- Middle of a servo motor's frame: it holds the wound stator and joins the two end castings.
- z = 0 at the front end, rear end at z = 73; shaft axis x = y = 0.
- Stator core: 76.1 mm across, from z = 14 to 56, put in from the rear. It must stay put at 7.05 N m with the frame at about 105 °C, and pass its heat outwards.
- End castings: spigots 74.97 mm across in front and 76.27 behind, each 3.5 mm long with an O-ring.
- M4 screws at (−22, 36) and every 90° from there, reaching 7 mm in from the front and 8 mm from the rear.
- Outside: within 80 × 80 mm. M5 cap screws with 8.5 mm heads pass the four corners, on a 90 mm circle.
- Coolant spray.
- Protective earth: its wire ends on the rear casting, and the housing takes its earth from there.
- Yearly need: 20,000.

The section can be the same from end to end, so this is an extrusion in 6063-T6, clear anodised as a bar and then sawn to 73 mm. The film insulates, so the ends, bores and threads are cut after it and stay bare: through them the housing is earthed. Casting draft would eat the thin walls.

The core sits in a 76 mm bore held to −0.02/+0.004, so it is at least 0.096 mm tight. Heating to 105 °C takes about 0.075 mm of that and leaves a grip.

The front bore is 75 mm, which leaves a step of 0.5 mm where the core stops at z = 14. The last 4 mm at the rear are 76.3 mm, so the core passes with 0.1 mm a side before it meets its fit. All three bores are cut in one chucking, to line up both end castings.

Corners scooped to R7.5 clear the M5 heads by about 0.9 mm and leave 1.9 mm of wall over the core. Eight lobes carry 3.3 mm ports straight from the extrusion die; four of them are tapped M4, 10 mm deep, from each end. Two bands of fine ribs run along each face.

CAD program (CadQuery, mm):

```python
"""Housing."""

import math
import cadquery as cq

FRAME = 80
LOBE_R = 4
LOBE_X = 22  # a screw port stands in the middle of each of the eight lobes; four of them take screws
LOBE_Y = FRAME / 2 - LOBE_R
SCOOP_R = 7.5  # the corners are scooped out for the mounting bolts
LEAD_IN = 0.4
M3, M4, M5 = 3, 4, 5
TAP_DRILL = {M3: 2.5, M4: 3.3, M5: 4.2}
HOUSING_Z, HOUSING_L = 10, 73
BAND_Y, BAND_SUNK, GROOVES, GROOVE_PITCH, GROOVE_DEPTH = 18.4, 0.2, 8, 0.75, 0.07
FRONT_REGISTER, STATOR_BORE, REAR_REGISTER, REAR_REGISTER_L = 75, 76, 76.3, 4
M4_THREAD = 10
CORE_Z = 24
BODY_SCREWS = [(-LOBE_X, LOBE_Y), (-LOBE_Y, -LOBE_X), (LOBE_X, -LOBE_Y), (LOBE_Y, LOBE_X)]
COVER_SCREWS = [(-x, y) for x, y in BODY_SCREWS]


def from_axis(edge):
    """The distance of an upright edge from the z axis."""
    return math.hypot(edge.Center().x, edge.Center().y)


def body_blank():
    """The square with scooped corners and eight lobes."""
    flat = 2 * (LOBE_X + LOBE_R)
    corner = math.hypot(FRAME / 2, flat / 2)
    return (
        cq.Workplane("XY")
        .rect(FRAME, flat)
        .extrude(HOUSING_L)
        .union(cq.Workplane("XY").rect(flat, FRAME).extrude(HOUSING_L))
        .edges("|Z")
        .filter(lambda e: from_axis(e) < FRAME / 2)
        .fillet(SCOOP_R)
        .edges("|Z")
        .filter(lambda e: from_axis(e) > corner - 0.1)
        .fillet(LOBE_R)
    )


def housing_extrusion():
    """The extrusion without its bore: two sunk bands of fine ribs on each face, a screw port in each lobe."""
    half = GROOVES * GROOVE_PITCH / 2
    ribs = [(-BAND_SUNK - GROOVE_DEPTH * (k % 2), half - k * GROOVE_PITCH / 2) for k in range(2 * GROOVES + 1)]
    band = (
        cq.Workplane("XY")
        .polyline([(0, half + BAND_SUNK), *ribs, (0, -half - BAND_SUNK)])
        .close()
        .extrude(HOUSING_L)
    )
    ports = cq.Workplane("XY").pushPoints(BODY_SCREWS + COVER_SCREWS).circle(TAP_DRILL[M4] / 2).extrude(HOUSING_L)
    extrusion = body_blank().cut(ports)
    for angle in (0, 90, 180, 270):
        for y in (BAND_Y, -BAND_Y):
            extrusion = extrusion.cut(band.translate((FRAME / 2, y, 0)).rotate((0, 0, 0), (0, 0, 1), angle))
    return extrusion


front, middle, rear = FRONT_REGISTER / 2, STATOR_BORE / 2, REAR_REGISTER / 2
stop, mouth = CORE_Z - HOUSING_Z, HOUSING_L - REAR_REGISTER_L

# the stator passes the rear register freely and stops on the step at the front one
bore = (
    cq.Workplane("XZ")
    .polyline([(0, 0), (front + LEAD_IN, 0), (front, LEAD_IN), (front, stop), (middle, stop), (middle, mouth - LEAD_IN), (rear, mouth),
               (rear, HOUSING_L - LEAD_IN), (rear + LEAD_IN, HOUSING_L), (0, HOUSING_L)])
    .close()
    .revolve(360, (0, 0), (0, 1))
)
threads = cq.Workplane("XY").pushPoints(BODY_SCREWS).circle(M4 / 2).extrude(M4_THREAD)

housing = (
    housing_extrusion()
    .cut(bore)
    .cut(threads)
    .cut(threads.translate((0, 0, HOUSING_L - M4_THREAD)))
)

result = housing
```
